Two gearmotors drive one axle through open gears. This part holds both motors and the axle's inner end at the right distances.

From the axle's centre, in mm:
- a flanged bearing, 12 outside, at (0, 0), pressed in from the gears' side
- motor bosses, 12 diameter, at (±31.75, 0), entering from the other side. Each motor face has six M3 threads on a 31 circle centred at (±38.75, 0), the first at 30° to the line of axles.
- four 1/4 in bolts at (±56, ±20), with 9.5 spacers on the gears' side
- gear tips reach 16.7 from each gear's axis
- cross tubes pass 67.3 either side of the axle, and a floor lies 33.8 below it

Each motor reacts up to 2.4 N m, and each gear mesh pushes with about 160 N. Builders need #6 holes, 16 apart, for brackets and cable ties. Indoor use, 1,600 a year.

Gear centres decide this part. The bearing seat (11.99 mm, a press fit) and the two boss holes (12.03 mm, a close slip fit) are reamed in one jig, so the 31.75 mm distances do not depend on the laser or the fold. The M3 holes are 3.4 mm, which lets the bosses do the locating.

It is 2.29 mm 5052-H32 sheet, laser-cut. The plate is 127 mm long, which leaves 3.8 mm to the tubes at each end, and its lower edge at −28 mm clears the floor.

A 14 mm flange along the top stiffens the sheet against the motors' overhanging weight. It turns toward the gears, and its underside is 12 mm above the gear tips. It carries a row of #6 holes, and four more lie in the face at (±8, ±20).

Lead-ins of 0.3 mm are cut on the side from which each part enters.

The model, in OpenSCAD:

```openscad
// Motor plate. Origin: the bearing seat on the motors' face. The flange turns over the gears.

$fn = 96;

INCH = 25.4;
SHEET = 2.29;  // 0.090 in
BEND_R = SHEET;
BEND_ZONE = BEND_R + SHEET;
GRID = 16;
GRID_HOLE = 3.81;  // clears a #6 screw
BOLT_HOLE = 6.6;  // clears a 1/4 in screw
SEAT = 11.99;  // M7 seat of a 6 x 12 x 4 flanged bearing, which its flange and its neighbour on the axle shut in
LEAD_IN = 0.3;
CORNER_R = 3;
GEAR_CENTRES = 1.25 * INCH;
BOLT_ALONG = 56;  // gearbox bolts from the gearbox's middle
BOLT_UP = 20;
MOTOR_PLATE_L = 127;
MOTOR_PLATE_TOP = 31;
MOTOR_PLATE_BOTTOM = -28;
MOTOR_FLANGE_W = 14;
MOTOR_FLANGE_ROW = 9;
MOTOR_FLANGE_HOLES = 8;
MOTOR_BOSS_HOLE = 12.03;  // the face of a 37 mm gearmotor
M3_HOLE = 3.4;
OFFSET = 7;
FACE_CIRCLE = 31;
MOTOR_Y = GEAR_CENTRES + OFFSET;
ENDS = [-1, 1];
eps = 0.01;

function polar(radius, angle) = radius * [cos(angle), sin(angle)];

function grid_row(count) = [for (k = [0 : count - 1]) GRID * (k - (count - 1) / 2)];

function both_ways(points) = [for (p = points, e = ENDS) [e * p[0], p[1]]];

GEARBOX_BOLTS = both_ways([for (v = ENDS) [BOLT_ALONG, v * BOLT_UP]]);
FACE_SCREWS = [for (k = [0 : 5]) polar(FACE_CIRCLE / 2, 30 + 60 * k)];
MOTOR_HOLES = both_ways([for (p = FACE_SCREWS) [MOTOR_Y + p[0], p[1]]]);
MOTOR_PLATE_HOLES = both_ways([for (v = ENDS) [GRID / 2, v * BOLT_UP]]);
MOTOR_FLANGE_ROW_X = concat([0], grid_row(MOTOR_FLANGE_HOLES));

// Section of a plate with one flange, as (up, out). The web's back is at out = 0; the flange's tip is reach from it.
module bent_section(top, bottom, reach) {
    centre = [top - BEND_ZONE, BEND_ZONE];
    steps = $fn / 4;
    polygon(concat(
        [[bottom, 0]],
        [for (k = [0 : steps]) centre + polar(BEND_ZONE, -90 + 90 * k / steps)],
        [[top, reach], [top - SHEET, reach]],
        [for (k = [0 : steps]) centre + polar(BEND_R, -90 * k / steps)],
        [[bottom, SHEET]]
    ));
}

// What rounding takes off a corner at the origin, with the plate towards -x and -y
module corner_waste() {
    linear_extrude(SHEET + 2 * eps)
        difference() {
            translate([-CORNER_R, -CORNER_R]) square(CORNER_R + eps);
            translate([-CORNER_R, -CORNER_R]) circle(CORNER_R);
        }
}

module holes(points, d) {
    for (p = points)
        translate([p[0], p[1], -eps]) cylinder(h = SHEET + 2 * eps, d = d);
}

// Hole up through the sheet, with a lead-in at z = 0
module lead_in_hole(d) {
    translate([0, 0, -eps]) {
        cylinder(h = SHEET + 2 * eps, d = d);
        cylinder(h = LEAD_IN + eps, r1 = d / 2 + LEAD_IN + eps, r2 = d / 2);
    }
}

difference() {
    rotate([90, 0, 90])
        linear_extrude(MOTOR_PLATE_L, center = true)
            bent_section(MOTOR_PLATE_TOP, MOTOR_PLATE_BOTTOM, MOTOR_FLANGE_W);

    for (side = [0, 1])
        mirror([side, 0, 0]) {
            translate([MOTOR_PLATE_L / 2, MOTOR_PLATE_TOP + eps, MOTOR_FLANGE_W])
                rotate([90, 0, 0]) corner_waste();
            translate([MOTOR_PLATE_L / 2, MOTOR_PLATE_BOTTOM, -eps])
                mirror([0, 1, 0]) corner_waste();
        }

    holes(GEARBOX_BOLTS, BOLT_HOLE);
    holes(MOTOR_HOLES, M3_HOLE);
    holes(MOTOR_PLATE_HOLES, GRID_HOLE);

    translate([0, MOTOR_PLATE_TOP, 0])
        rotate([90, 0, 0])
            holes([for (x = MOTOR_FLANGE_ROW_X) [x, MOTOR_FLANGE_ROW]], GRID_HOLE);

    // The bearing goes in from the gears' side, the motors' bosses from the other
    translate([0, 0, SHEET]) mirror([0, 0, 1]) lead_in_hole(SEAT);
    for (e = ENDS)
        translate([e * GEAR_CENTRES, 0, 0]) lead_in_hole(MOTOR_BOSS_HOLE);
}
```
